A toy's drawing arms come off for packing. Each plugs into a slit socket on a lever, and this ring closes the socket's jaws on the plug. Distances run outward along the lever from the start of the socket's cone.

- Cone: 14.4 mm diameter at 0, 13 mm at 7.5.
- Thread grooves in the cone: two starts, 6 mm lead, 0.8 mm wide at 6 mm radius, flanks at 40°.
- Flange behind the cone: 15 mm diameter, from −2 to 0.
- The arm's shoulder: 12.8 mm diameter, from 7.5 to 11.7.
- Tightened and undone by hand, with no tool; wear must be taken up, and overtightening must do no harm.
- The joint passes up to 34 mN·m from the motor.
- The body's shell is close: nothing behind −4, and no more than 21 mm diameter.
- Two per toy, 200,000 a year.

Tightening by hand means a short turn and a stop. The collar's inner cone is 0.015 mm smaller in radius than the socket's, so it presses the jaws inward as two thread segments of 70° draw it on. When it is finger tight, 0.8 mm is left before its inner step meets the flange. At 6 mm lead that is 0.8 / 6 × 360 = 48° of turn for tolerance and wear; after that the flange takes the force and the jaws are squeezed no further.

It is injection-moulded ABS. A full internal thread would have to be unscrewed from the mould. With two segments, fingers of the mould reach down keyways beside the cone and form their far flanks, so the part draws straight.

The outside is 19 mm across for the first 8 mm, to give fingers a grip, and 16 mm beyond. The whole collar is 14.2 mm long and starts at −2.5. Its 16 mm mouth passes over the flange and hides it.

The model, in CadQuery:

```python
"""Collar. About z, which points outward along the lever; the socket's cone starts at z = 50. Two thread segments draw the collar's cone onto the lever's jaws."""

import math
import cadquery as cq

COLLAR_AT, COLLAR_D, COLLAR_BIG_L, COLLAR_SMALL_D, COLLAR_L, COLLAR_MOUTH = 47.5, 19, 8, 16, 14.2, 16
CONE_AT, CONE_END, CONE_D, CONE_TIP_D = 50, 57.5, 14.4, 13
TAKE_UP = 0.8  # the collar is drawn finger tight; it has so much left for tolerance and wear, and then stops on the flange
THREAD_AT, THREAD_LEAD, THREAD_R, THREAD_W, THREAD_ARC, KEYWAY_R = 55, 6, 6, 0.8, 70, 6.95  # two-start locking thread


def ring(points, arc=360, turn=0):
    """A solid of revolution about z from (radius, height) corners; an arc of it is centred on the direction turn."""
    solid = cq.Workplane("XZ").polyline(points).close().revolve(arc, (0, 0, 0), (0, 1, 0))
    return solid.rotate((0, 0, 0), (0, 0, 1), turn - arc / 2)


def thread_turn(start, arc, play, reach):
    """One start of the locking thread about z, over arc degrees from the angle start; at angle 0 it lies at THREAD_AT."""
    height = THREAD_AT + THREAD_LEAD * start / 360
    path = cq.Wire.makeHelix(THREAD_LEAD, THREAD_LEAD * arc / 360, THREAD_R, cq.Vector(0, 0, height))
    half, root = THREAD_W / 2 - play, THREAD_R + play
    flare = (reach - root) * math.tan(math.radians(40))
    thread = (
        cq.Workplane("XZ")
        .polyline([(root, height - half), (reach, height - half - flare), (reach, height + half + flare), (root, height + half)])
        .close()
        .sweep(path, isFrenet=True)
    )
    return thread.rotate((0, 0, 0), (0, 0, 1), start)


step, end, mouth_end = COLLAR_AT + COLLAR_BIG_L, COLLAR_AT + COLLAR_L, CONE_AT + TAKE_UP
cone = lambda z: (CONE_D + (CONE_TIP_D - CONE_D) * (z - CONE_AT) / (CONE_END - CONE_AT)) / 2 - 0.015
points = [
    (COLLAR_MOUTH / 2, COLLAR_AT),
    (COLLAR_D / 2, COLLAR_AT),
    (COLLAR_D / 2 - 0.1, step),
    (COLLAR_SMALL_D / 2 + 0.05, step),
    (COLLAR_SMALL_D / 2 - 0.03, end),
    (cone(CONE_END) + 0.08, end),
    (cone(CONE_END), CONE_END),
    (cone(mouth_end), mouth_end),
    (COLLAR_MOUTH / 2 - 0.1, mouth_end),
]
section = cq.Sketch().polygon(points + points[:1])
for (x, y), radius in ((points[2], 0.8), (points[3], 0.4), (points[4], 0.3)):
    section = section.reset().vertices(cq.selectors.NearestToPointSelector((x, y, 0))).fillet(radius)
section = section.reset()

collar = cq.Workplane("XZ").placeSketch(section).revolve(360, (0, 0, 0), (0, 1, 0))

keyway = ring([(THREAD_R, THREAD_AT - 1.8), (KEYWAY_R - 0.1, THREAD_AT - 1.8), (KEYWAY_R, end), (THREAD_R, end)], THREAD_ARC + 4)
thread = thread_turn(-THREAD_ARC / 2, THREAD_ARC, 0.08, KEYWAY_R + 0.3)
for angle in (0, 180):
    collar = collar.cut(keyway.rotate((0, 0, 0), (0, 0, 1), angle))
for angle in (0, 180):
    collar = collar.union(thread.rotate((0, 0, 0), (0, 0, 1), angle))

result = collar
```
